Jigs of up to 88 kg, with their weight as much as 50 mm off centre, bolt to this moving plate by M6 screws at 104 mm pitch round a 208 mm square, with the middle left free. Below, it rests on two rails of a carriage, from x ±55 to ±67.5 and 144 mm long, which have M6 threads at x ±61, y ±32 and ±64, and two pressed 6 mm dowels at x ±61, y 0, standing 8 mm high with a spacing that scatters by 0.05 mm. Any of the 300 plates made a year must fit any carriage, its screws and dowels may not stand above the surface, and the plate may be up to 270 mm wide.

The jig threads set the size: a 240 mm square leaves 16 mm outside them. It is milled from 6061 plate, with the corners clipped by 12 mm.

At worst the jig presses 863 × 154/208 = 640 N on one side, 36 mm beyond the carriage. With 10 mm of thickness over 144 mm of width the stress is 640 × 36 / (144 × 10²/6) = 10 MPa, and the edge sinks by a few hundredths of a millimetre. The thickness also takes the dowels' 8 mm and lets the M6 heads sit in counterbores 7 mm deep, 1 mm below the surface.

Two round holes would not fit every carriage, because a 6 mm H7 hole has at most 0.01 mm to spare on a dowel. So the left hole is round and the right one is a slot, 6.05 × 7.05 mm, pointing at it. It takes up 0.5 mm either way. The slot is cut 8.5 mm deep from below, and above it the hole is round.

The part in build123d (millimetres):

```python
"""Work plate."""

from build123d import *

TAP_DRILL = {3: 2.5, 4: 3.3, 5: 4.2, 6: 5}
CLEAR = {2.5: 2.9, 3: 3.4, 4: 4.5, 5: 5.5, 6: 6.6}
SINK = {2.5: 5, 3: 6, 4: 7.5, 5: 9.5, 6: 11}
UNDER_TAP = 2  # drilled hole below a blind thread
LEAD_IN = 0.5
EDGE = 0.4


def mirrored(points):
    """The points on the left, then on the right."""
    return [(side * x, v) for side in (-1, 1) for x, v in points]


def spaced(middle, pitch, count):
    return [middle + pitch * (k - (count - 1) / 2) for k in range(count)]


DOWEL_D, DOWEL_L, DOWEL_IN = 6, 16, 8
DOWEL_SLOT_W = DOWEL_D + 0.05
DOWEL_SLOT_RUN = 1
WING_ROW = 61
WING_SCREWS = mirrored([(WING_ROW, y) for y in spaced(0, 32, 5) if y])
WING_DOWELS = mirrored([(WING_ROW, 0)])
PLATE_W, PLATE_T, PLATE_CLIP, PLATE_SINK = 240, 10, 12, 7
PLATE_SLOT_DEEP = DOWEL_L - DOWEL_IN + 0.5  # from the underside to just past the dowel's end; above it the hole is round
JIG_PITCH = 104
JIG_HOLES = [(x, y) for x in spaced(0, JIG_PITCH, 3) for y in spaced(0, JIG_PITCH, 3) if x or y]
DOWN = (Align.CENTER, Align.CENTER, Align.MAX)


def on_top(points, z, y=0):
    return [Pos(u, y + v, z) for u, v in points]


def drilled(d, depth):
    Cylinder(d / 2, depth, align=DOWN, mode=Mode.SUBTRACT)


def bored(d, depth):
    drilled(d, depth)
    Cone(d / 2, d / 2 + LEAD_IN, LEAD_IN, align=DOWN, mode=Mode.SUBTRACT)


def tapped(size, depth):
    drilled(size, depth)
    drilled(TAP_DRILL[size], depth + UNDER_TAP)


def counterbored(size, sink, depth):
    drilled(SINK[size], sink)
    drilled(CLEAR[size], depth)


def outline(corners):
    """A face through corners (u, v) or (u, v, radius)."""
    with BuildSketch() as sketch:
        with BuildLine():
            Polyline(*[corner[:2] for corner in corners], close=True)
        make_face()
        for u, v, radius in (corner for corner in corners if len(corner) == 3):
            fillet(sketch.vertices().sort_by_distance((u, v, 0))[0], radius)
    return sketch.sketch


def both_halves(corners):
    return [*corners, *[(-u, *rest) for u, *rest in reversed(corners)]]


def dowel_slot(depth):
    """The room of a slot along x, down from z = 0, with its lead-in."""
    with BuildPart() as room:
        with BuildSketch(Plane.XY.offset(-LEAD_IN)) as section:
            SlotCenterToCenter(DOWEL_SLOT_RUN, DOWEL_SLOT_W)
        extrude(section.sketch, amount=LEAD_IN - depth)
        extrude(section.sketch, amount=LEAD_IN, taper=-45)
    return room.part


PLATE_CORNERS = both_halves([(PLATE_W / 2 - PLATE_CLIP, -PLATE_W / 2), (PLATE_W / 2, PLATE_CLIP - PLATE_W / 2),
                             (PLATE_W / 2, PLATE_W / 2 - PLATE_CLIP), (PLATE_W / 2 - PLATE_CLIP, PLATE_W / 2)])

with BuildPart() as plate:
    extrude(outline(PLATE_CORNERS), amount=PLATE_T, dir=(0, 0, 1))
    chamfer(plate.edges().group_by(Axis.Z)[-1], EDGE)
    with Locations(on_top(WING_SCREWS, PLATE_T)):
        counterbored(6, PLATE_SINK, PLATE_T)
    hole, slot = (place * Rot(X=180) for place in on_top(WING_DOWELS, 0))
    with Locations(*on_top(WING_DOWELS, PLATE_T), hole):
        bored(DOWEL_D, PLATE_T / 2)
    with Locations(slot):
        add(dowel_slot(PLATE_SLOT_DEEP), mode=Mode.SUBTRACT)
    with Locations(on_top(JIG_HOLES, PLATE_T)):
        tapped(6, PLATE_T)

result = plate.part
```
